A driverless truck needs a low wall round the sides and rear of its chassis, to keep feet from the wheels and to carry a safety bumper. One per truck, 300 a year.

From x = 0 at the load face (forwards positive), the centre line and the floor:

- It closes round a floor plate with edges at y = ±367 and x = -429, corner radius 52, top at z = 162.
- Body covers bear on its outside at y = ±373 and, over 2 mm spacer washers, at x = -435, with M6 screws at z = 143, x = -273 and y = ±110. Their folded front edge comes in ahead of x = -59 above z = 125.
- At least 10 mm of floor clearance.
- A lifting carriage passes ahead of its front ends, with its back at x = -43.
- Bumper: M5 threads in its back at z = 93; x = -330 and -130 on each side, y = 0 and ±200 behind. Its lead comes in through the left side at x = -95, z = 93, in a push-in bush for an 8 mm hole.
- Two scanners look rearwards through z = 116 to 143, |y| = 170 to 310. Their housings, 60 mm wide about |y| = 222, hang from above down to z = 113 and reach back to x = -435, into the wall's own thickness.
- A sensor looks out of each side at x = -205, z = 118, 30 × 8 mm.
- Left side: an insulating block with M5 screws at x = -190 and -80, z = 50, and two live studs at x = -160 and -110, with nuts 15 mm across corners and 5 mm of air round them.

The gap between floor plate and covers, less the rear washers, is exactly 6 mm, so a 6 mm S235 strip fills it and gives M5 and M6 screws a thread of their own. It is laser cut flat with all its windows. Only the two rear corners are then rolled, to 52 mm inside, and the strip is welded round the plate.

The lower edge stands 12 mm off the floor at the front and rises in a curve to 42 mm at the rear.

The scanner windows start at z = 112 and are open at the top. A cloth can reach the whole lens, and no bar crosses the view. At the front ends the upper part is cut away ahead of x = -62, which leaves 3 mm to the cover's fold.

The stud holes are 26 mm across. Round a 15 mm nut that leaves 5.5 mm of air, so no insulating sleeve is needed in the wall.

CAD program (build123d, mm):

```python
"""Skirt."""

from functools import cache
from build123d import *

SKIN = 2
EDGE_BREAK = 0.3  # on cut edges that a hand meets: large blanks are brushed on both sides, small pieces are tumbled
BODY_HALF, BODY_REAR, BODY_FRONT, BODY_CORNER = 375, -437, -57, 60
SHELL_FOOT = 125
SHELL_SCREW_X, SHELL_SCREW_Z = -273, 143
COVER_FOOT_SCREWS, COVER_HEAD_SCREWS = ([(s * y, z) for s in (-1, 1)] for y, z in ((110, SHELL_SCREW_Z), (260, 702)))
CUP_D = 78
BUMPER_Z = 93
BUMPER_H = 30
BUMPER_BEAD = (13, 4)
SKIRT_T, SKIRT_FRONT = 6, -55
CLEARANCE = 12  # under the skirt's front
SKIRT_RISE = ((-180, CLEARANCE), (-290, 21), (-377, 37))
SKIRT_TAIL_Z = 42
BASE_Z = 150
BASE_T = 12
BASE_TOP = BASE_Z + BASE_T
SCAN_SILL = BUMPER_Z + BUMPER_H / 2 + BUMPER_BEAD[1]
SCAN_WAY = (166, 315)
FLANK_X = -205
FLANK_Z = 118
FLANK_SLOT = (40, 12)
CHARGE_X = -135
CHARGE_Z = 50
CHARGE_PITCH = 50
CHARGE_SCREW = 55
BUMPER_SCREW_X, BUMPER_SCREW_Y, BUMPER_LEAD_X = (-330, -130), (-200, 0, 200), -95
UP = (0, 0, 1)
FORE = (1, 0, 0)
AFT = (-1, 0, 0)
FAR = (0, 1, 0)
SIDES = (-1, 1)
HIGH = (Align.CENTER, Align.CENTER, Align.MAX)
CLEAR = {3: 3.4, 4: 4.5, 5: 5.5, 6: 6.6, 8: 9, 10: 11, 12: 13.5, 20: 21}


def at(x, y, z, way=UP, across=None):
    """A place whose z axis points this way."""
    return Location(Plane((x, y, z), x_dir=across, z_dir=way))


def outline(corners, plane=Plane.XY):
    """A polygon of corners (u, v) or (u, v, radius)."""
    points = [c[:2] for c in corners]
    clockwise = sum(a[0] * b[1] - a[1] * b[0] for a, b in zip(points, points[1:] + points[:1])) < 0
    with BuildSketch(plane) as sketch:
        Polygon(*(points[::-1] if clockwise else points), align=None)
        for u, v, radius in sorted((c for c in corners if len(c) > 2), key=lambda c: c[2]):
            fillet(sketch.vertices().sort_by_distance((u, v, 0))[0], radius)
    return sketch.sketch


def strip(points, radii, t, plane=Plane.XY):
    """The section of a bent sheet: one face follows the points, the metal lies to their left, the radii are inside ones."""
    face = [Vector(*p) for p in points]
    ways = [(b - a).normalized() for a, b in zip(face, face[1:])]
    left = [Vector(-w.Y, w.X) for w in ways]
    back = [face[0] + left[0] * t, *(p + (a + b) * (t / (1 + a.dot(b))) for p, a, b in zip(face[1:], left, left[1:])), face[-1] + left[-1] * t]
    outer = [a.cross(b).Z > 0 for a, b in zip(ways, ways[1:])]
    one = [(p.X, p.Y, r + t * o) for p, r, o in zip(face[1:], radii, outer)]
    other = [(p.X, p.Y, r + t * (not o)) for p, r, o in zip(back[1:], radii, outer)]
    return outline([points[0], *one, points[-1], (back[-1].X, back[-1].Y), *other[::-1], (back[0].X, back[0].Y)], plane)


def wrap(out, t, front, z):
    """The section of a band of thickness t round the body's rear, whose outer face stands this far off the shell."""
    rear, half = BODY_REAR - out, BODY_HALF + out
    return strip([(front, half), (rear, half), (rear, -half), (front, -half)], [BODY_CORNER + out - t] * 2, t, Plane.XY.offset(z))


def bores(d, depth, *places):
    """Holes in the part at hand, each from its place down that place's z axis."""
    with Locations(*places):
        Cylinder(d / 2, depth, align=HIGH, mode=Mode.SUBTRACT)


def break_edges(builder, t, size):
    """A chamfer on both rims of the outline and windows of a sheet this thick; holes that screws and controls cover stay as cut."""
    if size:
        narrow = lambda face: 2 * face.area < 1.05 * t * sum(e.length for e in face.edges())
        cuts, skins = ([e for face in builder.faces() if narrow(face) == cut for e in face.edges()] for cut in (True, False))
        covered = lambda e: e.geom_type == GeomType.CIRCLE and e.is_closed and e.radius < CUP_D / 2
        chamfer([e for e in skins if e in cuts and not covered(e)], size)


def block(xs, ys, zs, mode=Mode.ADD):
    with Locations((min(xs), min(ys), min(zs))):
        Box(abs(xs[1] - xs[0]), abs(ys[1] - ys[0]), abs(zs[1] - zs[0]), align=Align.MIN, mode=mode)


SKIRT_HALF, SKIRT_REAR = BODY_HALF - SKIN, BODY_REAR + SKIN
BUMPER_HOLES = [*(((x, s * SKIRT_HALF, BUMPER_Z), (0, -s, 0)) for s in SIDES for x in BUMPER_SCREW_X), *(((SKIRT_REAR, y, BUMPER_Z), FORE) for y in BUMPER_SCREW_Y)]


@cache
def make_skirt(edge_break=EDGE_BREAK):
    level, _, heel = SKIRT_RISE
    tail = (SKIRT_REAR + 2 * SKIRT_T, SKIRT_TAIL_Z)
    with BuildPart() as skirt:
        extrude(wrap(-SKIN, SKIRT_T, SKIRT_FRONT, CLEARANCE), amount=BASE_TOP - CLEARANCE)
        with BuildSketch(Plane.XZ):
            with BuildLine():
                ThreePointArc(*SKIRT_RISE)
                TangentArc(tail, heel, tangent=(1, 0))
                Polyline(tail, (BODY_REAR, SKIRT_TAIL_Z), (BODY_REAR, 0), (level[0], 0), level)
            make_face()
        extrude(amount=BODY_HALF, both=True, mode=Mode.SUBTRACT)
        for s in SIDES:  # for the scanners
            block((BODY_REAR, SKIRT_REAR + SKIRT_T), (s * SCAN_WAY[0], s * (SCAN_WAY[1] - 3)), (SCAN_SILL, BASE_TOP), Mode.SUBTRACT)
        with BuildSketch(Plane.XZ), Locations((FLANK_X, FLANK_Z)):
            SlotOverall(*FLANK_SLOT)
        extrude(amount=BODY_HALF, both=True, mode=Mode.SUBTRACT)
        block((BODY_FRONT - 5, 0), (-BODY_HALF, BODY_HALF), (SHELL_FOOT - 2, BASE_TOP), Mode.SUBTRACT)
        bores(6, SKIRT_T, *(at(SHELL_SCREW_X, s * SKIRT_HALF, SHELL_SCREW_Z, (0, s, 0)) for s in SIDES), *(at(SKIRT_REAR, *p, AFT) for p in COVER_FOOT_SCREWS))
        bores(CLEAR[5], SKIRT_T, *(at(*p, -Vector(way)) for p, way in BUMPER_HOLES))
        bores(8, SKIRT_T, at(BUMPER_LEAD_X, SKIRT_HALF, BUMPER_Z, FAR))
        bores(26, SKIRT_T, *(at(CHARGE_X + s * CHARGE_PITCH / 2, SKIRT_HALF, CHARGE_Z, FAR) for s in SIDES))
        bores(5, SKIRT_T, *(at(CHARGE_X + s * CHARGE_SCREW, SKIRT_HALF, CHARGE_Z, FAR) for s in SIDES))
        break_edges(skirt, SKIRT_T, edge_break)
    return skirt.part


result = make_skirt()
```
